Four of these parts, two on each side, carry a circuit breaker of about 40 kg on its draw-out rails. Distances run outward from the outer face of the breaker's steel side plate.

- The plate is 3 mm thick, with an 8 mm hole. An insulating case lies flat against its inner face.
- The rail is 4 mm thick and starts at 10.2 mm. The part rests in a notch 12.2 mm wide with a round bottom, open at the top, and is hoisted out of it.
- The rail must not rub on the breaker's plate.
- From 7.5 mm outward, a fixed guide passes 8.5 mm above the part's axis until the rails are mostly out. Under it the part must not lift by more than 1 mm.
- The cradle's side is at 23 mm.
- Load: 200 N, if the breaker rocks on two of the four.
- Indoors; 12,000 a year.

12,000 a year of a short, stepped, round part suit cold heading. The collar is upset from 10 mm wire, where turning would cut the whole pin from 16 mm bar. C10C is soft enough to head and low enough in carbon to weld.

The spigot is 7.95 mm in diameter and 3 mm long. It fills the plate's hole and ends flush, so the case still lies flat. The pin is welded to the plate and zinc-plated with it.

The collar does two jobs. At 9.9 mm long it keeps the rail off the plate, with 0.3 mm of play. At 16 mm in diameter its top is 8 mm above the axis, 0.5 mm under the guide, and it reaches 2.4 mm beneath it. The breaker therefore cannot be lifted off until the rails are mostly out.

The outer end is 12 mm in diameter for the notch, and stands 1 mm past the rail.

The load acts 12.2 mm from the plate. Even if the spigot took all the bending, 200 N x 12.2 mm / 49 mm³ is 50 MPa.

The model, in FreeCAD:

```python
"""Carrying pin."""

import FreeCAD as App
import Part
from FreeCAD import Vector

PLATE_T = 3  # the breaker's side plate
RAIL_X = 157.2
RAIL_T = 4
CARRY_D = 12
CASE_X = 144


def stepped(start, steps, lead=0.4):
    """A stepped round body along X from start: steps of (diameter, end), with a lead-in on both ends."""
    profile, at = [], start
    for d, end in steps:
        profile += [(at, d / 2), (end, d / 2)]
        at = end
    first, last = profile[0][1], profile[-1][1]
    profile = [(start, 0), (start, first - lead), (start + lead, first), *profile[1:-1], (at - lead, last), (at, last - lead), (at, 0)]
    points = [Vector(x, r, 0) for x, r in profile]
    face = Part.Face(Part.makePolygon(points + points[:1]))
    return face.revolve(Vector(0, 0, 0), Vector(1, 0, 0), 360)


rail = RAIL_X - CASE_X - PLATE_T
result = stepped(-PLATE_T, [(7.95, 0), (16, rail - 0.3), (CARRY_D, rail + RAIL_T + 1)])
Part.show(result)
```
